- Three push keys for a chest-worn radio control, found by feel.
- Datum: top of the circuit board, at its centre.
- Three small switches on the board at x = −22, 0 and 22; their tops are 2.5 up.
- The case's inner face is 4.5 up, and its front is 3 thick.
- Openings in the front: a round one of 22.8 in the middle, inside a ring 1.2 wide that stands 1.2 proud. The side openings fill the rest of a 64.8 × 18.8 rectangle.
- Room on the board: 84 × 30, less two posts of 6 diameter at x = ±37.5.
- Finger pressure only; sweat and dust.
- Five a year.

One silicone mat makes all three keys and covers the openings from inside, so there are no loose caps or springs. It is pressed in a two-part mould.

The mat is 68 × 26 mm, which leaves 0.5 mm to the posts. Its 1.5 mm rim stands on the board and fills the 4.5 mm under the case. The posts hold the board at the same 4.5 mm, so the rim is trapped but not squeezed, and sweat could creep past it. It must be held flat against the case and sealed to it all round with a thin line of neutral-cure silicone sealant, laid in the corner outside the rim. Between rim and case, the sealant would push the plungers down toward their switches, and could creep onto the web. Inside the rim a 1 mm web carries the keys. Under each, a 4 mm plunger ends 0.2 mm above its switch, so no switch is held down at rest.

The keys stand 1.5 mm out of the case with 0.4 mm of play all round. The middle one is 22 mm across and has a 2 mm dome, which rises above the ring and tells the finger where it is.

The weak spot is a web only 0.5 mm wide above and below the middle one, and at the outer ends of the other two. They may feel stiff, and that has to be tried.

The model, in CadQuery:

```python
"""Control keys."""

import math

import cadquery as cq

UNIT_RING = (2, 1.2)
UNIT_DOME = 2
UNIT_FACE = 3
UNIT_KEYS = (-22, 0, 22)
UNIT_KEY = (64, 18)
UNIT_BUTTON = 22
KEY_WEB = 1
KEY_ROOM = 4.5
KEY_PROUD = 1.5
UNIT_MAT = (68, 26)
KEY_RIM = 1.5
SWITCH_H, PLUNGER_GAP = 2.5, 0.2  # tact switch PTS810


def unit_keys(height):
    """The round button between its two side keys, chamfered on top."""
    x, y = UNIT_KEY[0] / 2, UNIT_KEY[1] / 2
    ring = UNIT_BUTTON / 2 + UNIT_RING[0]
    inner = math.sqrt(ring**2 - y**2)
    sides = (
        cq.Workplane("XY", origin=(0, 0, KEY_ROOM))
        .moveTo(inner, y)
        .lineTo(x, y)
        .lineTo(x, -y)
        .lineTo(inner, -y)
        .threePointArc((ring, 0), (inner, y))
        .close()
        .extrude(height)
        .edges("|Z")
        .fillet(1)
        .faces(">Z")
        .edges()
        .chamfer(0.6)
        .mirror("YZ", union=True)
    )
    button = (
        cq.Workplane("XY", origin=(0, 0, KEY_ROOM))
        .circle(UNIT_BUTTON / 2)
        .extrude(height)
        .faces(">Z")
        .edges()
        .chamfer(0.6)
    )
    return sides.union(button)


def key_mat(size, keys, switches):
    """Stands with its rim on the board at z = 0; a plunger ends just over each switch."""
    room = (
        cq.Workplane("XY")
        .rect(size[0] - 2 * KEY_RIM, size[1] - 2 * KEY_RIM)
        .extrude(KEY_ROOM - KEY_WEB)
        .edges("|Z")
        .fillet(1)
    )
    plungers = (
        cq.Workplane("XY", origin=(0, 0, SWITCH_H + PLUNGER_GAP))
        .pushPoints([(x, 0) for x in switches])
        .circle(2)
        .extrude(KEY_ROOM - SWITCH_H - PLUNGER_GAP)
    )
    return (
        cq.Workplane("XY")
        .rect(*size)
        .extrude(KEY_ROOM)
        .edges("|Z")
        .fillet(2)
        .cut(room)
        .union(plungers)
        .union(keys)
    )


top, radius = KEY_ROOM + UNIT_FACE + KEY_PROUD, UNIT_BUTTON / 2 - 1
mat = key_mat(UNIT_MAT, unit_keys(UNIT_FACE + KEY_PROUD), UNIT_KEYS)

dome_radius = (radius**2 + UNIT_DOME**2) / (2 * UNIT_DOME)
half = math.asin(radius / dome_radius) / 2
dome = (
    cq.Workplane("XZ")
    .moveTo(0, top)
    .lineTo(radius, top)
    .threePointArc(
        (
            dome_radius * math.sin(half),
            top + UNIT_DOME - dome_radius * (1 - math.cos(half)),
        ),
        (0, top + UNIT_DOME),
    )
    .close()
    .revolve(360, (0, 0), (0, 1))
)

result = mat.union(dome)
```
